The moving electrodes of a variable vacuum capacitor slide on this pin, which keeps 0.4 mm gaps even and separates two sides that differ by 5 kV peak. Its foot, the datum, is brazed near 800 °C into a copper guide with a 12 mm bore, 19 mm high. A bronze tube with a 12 mm bore slides above. The tube's lower end moves between 27.7 and 48.7 mm, and its bore is closed at 72 mm when lowest. The tube and what it carries weigh about 0.5 kg, in any attitude. There is no lubricant, and no gas may stay trapped at either end of the pin. The need is 2,000 a year.

Sliding dry in vacuum while holding off 5 kV asks for a hard insulator that survives brazing: alumina. A constant section can be extruded and fired, then ground centreless.

The running part is 11.97 mm across, so the tube has 0.03 mm of play. The foot is ground to 11.92 mm over 19 mm. Metallising adds 0.025 mm a side, which brings it back to 11.97 mm in the guide's bore. Only the foot is metallised; further up it would shorten the insulation.

The length is 71 mm, 1 mm short of the tube's closed end at its lowest. At the top of the stroke 22.3 mm is still engaged, nearly two diameters.

A flat nearly 0.3 mm deep is ground along the whole length, so gas from both ends can escape as the furnace pumps down. Both ends are chamfered 0.3 mm.

The part in CadQuery (millimetres):

```python
"""Centre pin."""

import cadquery as cq

GUIDE_GAP = 0.03  # on the diameter of each fit that centres the electrodes
EDGE = 0.3  # broken edges
PIN_D, PIN_H = 12, 71
PIN_FLAT = 0.3  # vents the rooms at both ends of the pin
PIN_METAL = 0.025  # metallised on its foot
GUIDE_H = 19
PIN_FOOT_D = PIN_D - 2 * PIN_METAL - GUIDE_GAP

pin = (
    cq.Workplane("XY")
    .circle(PIN_FOOT_D / 2)
    .extrude(GUIDE_H)
    .faces(">Z")
    .workplane()
    .circle((PIN_D - GUIDE_GAP) / 2)
    .extrude(PIN_H - GUIDE_H)
    .faces("<Z or >Z")
    .edges()
    .chamfer(EDGE)
)

flat = (
    cq.Workplane("YZ")
    .workplane(offset=PIN_D / 2 - PIN_FLAT)
    .rect(2 * PIN_D, 3 * PIN_H)
    .extrude(PIN_D)
)

result = pin.cut(flat)
```
